Deck and side walls of a workshop compressor's base, which is also its cooling-air duct; 1,500 a year. Machine 147 kg, dusty rooms, 40 °C. Millimetres from the footprint's centre on the floor: footprint 630×600, deck top z=240. No 12 mm finger may pass the deck.

- Deck, M8: mounts (65,−238), (65,18), (−125,−210), (−125,−50); vessel (36,105), (36,195), (−144,105), (−144,195).
- Deck, M6: x=−268, y=−260/−40/240; x=144, y=−260/30/260.
- Deck grommets: 22 mm (208,95), (−190,−24), (−72,185); 38 mm (−80,36).
- Wall y=−300, (x,z): 320×218 filter mat at (−115.5,125.5) under six upright wires, 61 mm pitch; 3 mm wire legs at x=−277.5/46.5, z=37/130/199/219; 40 mm outlet (233,195), M6 on a 60 mm square.
- Wall y=300: M20 fittings (208,120), (−72,170).
- Underside: M10 anchors (±265,±282); fork tunnels 130 mm wide along x at y=±170; end walls at x=±315, beams 54 wide at x=−130/50.
- Cooling air rises through the deck between x=−250 and 15.

The part has to carry the machine, duct its air and bolt to the floor. One 2 mm sheet of DC01 does all three: a deck, two 240 mm walls and two soles turned inward. It is laser cut, folded with 2 mm inside radii, and powder coated once the end walls and beams are welded in.

- **Soles:** 64.5 mm wide, so they stop 0.5 mm short of the fork tunnels. They hold the 11 mm anchor holes.
- **Deck:** every M8 hole lies over a beam, so the sheet itself can stay at 2 mm.
- **Intake:** five windows of 51 × 186 mm give about 47,300 mm². The 10 mm bars between them lie behind the four inner wires, so those wires cover no open area.
- **Deck slots:** 63 slots of 90 × 8 mm pass nearly the same area, about 44,500 mm². At 8 mm wide they stop a 12 mm finger.

CAD program (CadQuery, mm):

```python
"""Base. Deck, both sides and their soles in one sheet; its origin is the middle of the deck."""

import cadquery as cq

M20 = (20, 1.5)
CLEAR = {3: 3.4, 4: 4.5, 5: 5.5, 6: 6.6, 8: 9, 10: 11}
CLINCH = {3: (4.2, 6.3, 1.5), 4: (5.4, 7.9, 2), 5: (6.4, 8.7, 2), 6: (8.75, 11, 4)}
LENGTH = 630
WIDTH = 600
SIDE = WIDTH / 2
DECK = 240
BASE_T = 2
FRAME_X, PARTITION_X = -283, 129  # faces toward the front
FORK_W = 130
FORK_YS = (-170, 170)
SOLE = SIDE - FORK_YS[1] - FORK_W / 2 - 0.5
DECK_SLOT, DECK_SLOT_PITCH = (90, 8), 12  # cooling air rises beside the motor and under the electrical box
DECK_SLOTS = [(x, y + k * DECK_SLOT_PITCH) for x, y, count in ((-203, -272, 19), (-30, -272, 23), (-203, 16, 21)) for k in range(count)]
GRID_X = -115.5
WIRE_D = 3
RIB_PITCH = 61
RIBS = 6
RIB_ZS = (15, 221)
BOW_SPAN = 324
BOW_ZS = (37, 130, 199, 219)
MAT_H = 218
INTAKE_WINDOW = (51, 186)
MAT_Z = RIB_ZS[0] + WIRE_D / 2 + MAT_H / 2
BOW_HOLES = [(GRID_X + s * BOW_SPAN / 2, z) for z in BOW_ZS for s in (-1, 1)]
OUTLET = (233, 195)
OUTLET_D = 40
OUTLET_SQUARE = 60
PLATE_X = 78
PLATE_YS = (-216, -4)
SHAFT_Y = -130
MOUNT_X = 65
FOOT_REACH = 22
MOTOR_FEET = (-63, -203)
MOTOR_FEET_SPAN = 160
PLATE_MOUNTS = [(MOUNT_X, y) for y in (PLATE_YS[0] - FOOT_REACH, PLATE_YS[1] + FOOT_REACH)]
MOTOR_MOUNTS = [(PLATE_X + MOTOR_FEET[1], SHAFT_Y + s * MOTOR_FEET_SPAN / 2) for s in (-1, 1)]
VESSEL_X = -54
VESSEL_Y = 150
LEG_BOLT = 90
LEG_BOLT_SPAN = 90
DRAIN_AT = (-18, 35)
DRAIN_HOLE, DRAIN_OUTLET = (VESSEL_X + DRAIN_AT[0], VESSEL_Y + DRAIN_AT[1]), (170, VESSEL_X + DRAIN_AT[0])  # a can stands under it
HOSE_HOLE, HOSE_GROMMET = 38, (-80, 36)  # the nuts pass before the split grommets go in
SUPPLY_GLAND = (120, 208)  # takes the pull off the supply cable, and is tightened from outside
GROMMET_D = 22
BASE_GROMMETS = [(SUPPLY_GLAND[1], 95), (-190, -24)]  # for the supply cable, and for the sensing tube
SCREW_IN = 15  # from a fold to the screws in its flange
FRAME_FOOT = [(FRAME_X + SCREW_IN, y) for y in (-260, -40, 240)]
PARTITION_FOOT = [(PARTITION_X + SCREW_IN, y) for y in (-260, 30, 260)]
VESSEL_BOLTS = [(VESSEL_X + s * LEG_BOLT, VESSEL_Y + y) for s in (1, -1) for y in (-LEG_BOLT_SPAN / 2, LEG_BOLT_SPAN / 2)]
DEPTH = 6  # of every cut, through one sheet only

# Outer faces of the deck and the sides; heights on the sides are from the ground
deck = cq.Workplane("XY")
near = cq.Workplane("XZ", origin=(0, -SIDE, -DECK))
far = cq.Workplane("ZX", origin=(0, SIDE, -DECK))  # points are (z, x)
sole = cq.Workplane("XY", origin=(0, 0, BASE_T - DECK))  # inner face of the soles

# The folded sheet, open at both ends and between the soles
cavity = (
    sole.box(LENGTH, WIDTH - 2 * BASE_T, DECK - 2 * BASE_T, centered=(True, True, False))
    .edges("|X")
    .fillet(BASE_T)
)
opening = cq.Workplane("XY", origin=(0, 0, -DECK)).box(
    LENGTH, WIDTH - 2 * SOLE, BASE_T, centered=(True, True, False)
)
base = (
    cq.Workplane("XY", origin=(0, 0, -DECK))
    .box(LENGTH, WIDTH, DECK, centered=(True, True, False))
    .edges("|X")
    .fillet(2 * BASE_T)
    .cut(cavity)
    .cut(opening)
)

# Air intake
intake = (
    near.center(GRID_X, MAT_Z)
    .rarray(RIB_PITCH, 1, RIBS - 1, 1)
    .rect(*INTAKE_WINDOW)
    .extrude(-DEPTH)
    .edges("|Y")
    .fillet(5)
)
base = base.cut(intake)

# Deck
base = (
    base.copyWorkplane(deck)
    .pushPoints(DECK_SLOTS)
    .slot2D(*DECK_SLOT)
    .cutBlind(-DEPTH)
    .copyWorkplane(deck)
    .pushPoints(PLATE_MOUNTS + MOTOR_MOUNTS + VESSEL_BOLTS)
    .hole(CLEAR[8], DEPTH)
    .copyWorkplane(deck)
    .pushPoints([*BASE_GROMMETS, DRAIN_HOLE])
    .hole(GROMMET_D, DEPTH)
    .copyWorkplane(deck)
    .pushPoints([HOSE_GROMMET])
    .hole(HOSE_HOLE, DEPTH)
    .copyWorkplane(deck)
    .pushPoints(FRAME_FOOT + PARTITION_FOOT)
    .hole(CLINCH[6][0], DEPTH)
)

# Sides
base = (
    base.copyWorkplane(near)
    .pushPoints(BOW_HOLES)
    .hole(WIRE_D + 0.5, DEPTH)
    .copyWorkplane(near)
    .pushPoints([OUTLET])
    .hole(OUTLET_D + 1, DEPTH)
    .copyWorkplane(near)
    .center(*OUTLET)
    .rarray(OUTLET_SQUARE, OUTLET_SQUARE, 2, 2)
    .hole(CLEAR[6], DEPTH)
    .copyWorkplane(far)
    .pushPoints([SUPPLY_GLAND, DRAIN_OUTLET])
    .hole(M20[0] + 0.5, DEPTH)
)

# Soles
result = (
    base.copyWorkplane(sole)
    .rarray(LENGTH - 100, WIDTH - 36, 2, 2)
    .hole(CLEAR[10], DEPTH)  # for the M10 anchors
)
```
